- Lengthens the pump handle of a bench press, so that one hand can work the pump. It is put on and taken off without tools, and must not pull off while pumping.
- Mates only with the handle, a 20 mm bar that tapers down over 2 mm to a 16.7 mm spigot, 50 mm long.
- Datum: the start of the spigot, where this part's mouth stops.
- A 4 mm pin stands 2.5 mm out of one side of the spigot, 10 mm from the datum. It should not stick out past this part.
- The middle of the hand is 260 mm from the datum, and a hand is about 80 mm wide.
- Load: at most 470 N at the hand, square to the handle, in any direction round it.
- Kept in unheated, damp workshops among oil and grease.
- Yearly number: 4,000.

A plain tube does this job, with one slot as its lock. I take S355 tube, 22 x 2.5 mm, and saw it to 300 mm, which puts the middle of an 80 mm hand at 260 mm.

Its 17 mm bore slides over the 16.7 mm spigot with 0.3 mm of play. The wall is as thick as the pin is proud, so the pin's end stays level with the outside or just below it.

Bending is greatest where the spigot ends inside the tube, 210 mm from the hand: 470 N x 210 mm / 673 mm³ = 147 MPa, well under the 355 MPa yield.

The lock is an L-shaped slot milled through one wall at the mouth, 5 mm wide for the 4 mm pin. It runs in 10 mm, to where the pin sits when the mouth is on its stop, then 4.5 mm sideways. A short turn puts the pin behind solid wall, so a straight pull can't free it. The tube is blackened and has to be kept oiled.

CAD program (OpenSCAD, mm):

```openscad
// Handle extension. Goes over the handle's spigot; a short turn locks its slot on the bayonet pin.

$fn = 96;

extension_d = 22;
extension_len = 300;
extension_wall = 2.5;
bayonet_at = 10;
bayonet_slot = 5;
bayonet_turn = 4.5;
eps = 0.01;

module tube(outside, inside, length) {
    difference() {
        cylinder(d = outside, h = length);
        translate([0, 0, -eps])
            cylinder(d = inside, h = length + 2 * eps);
    }
}

module slot(from, to, width) {
    hull() {
        translate(from) circle(d = width);
        translate(to) circle(d = width);
    }
}

module extension() {
    difference() {
        tube(extension_d, extension_d - 2 * extension_wall, extension_len);
        rotate([90, 0, 90])
            linear_extrude(extension_d)
                union() {
                    slot([0, -bayonet_at], [0, bayonet_at], bayonet_slot);
                    slot([0, bayonet_at], [bayonet_turn, bayonet_at], bayonet_slot);
                }
    }
}

extension();
```
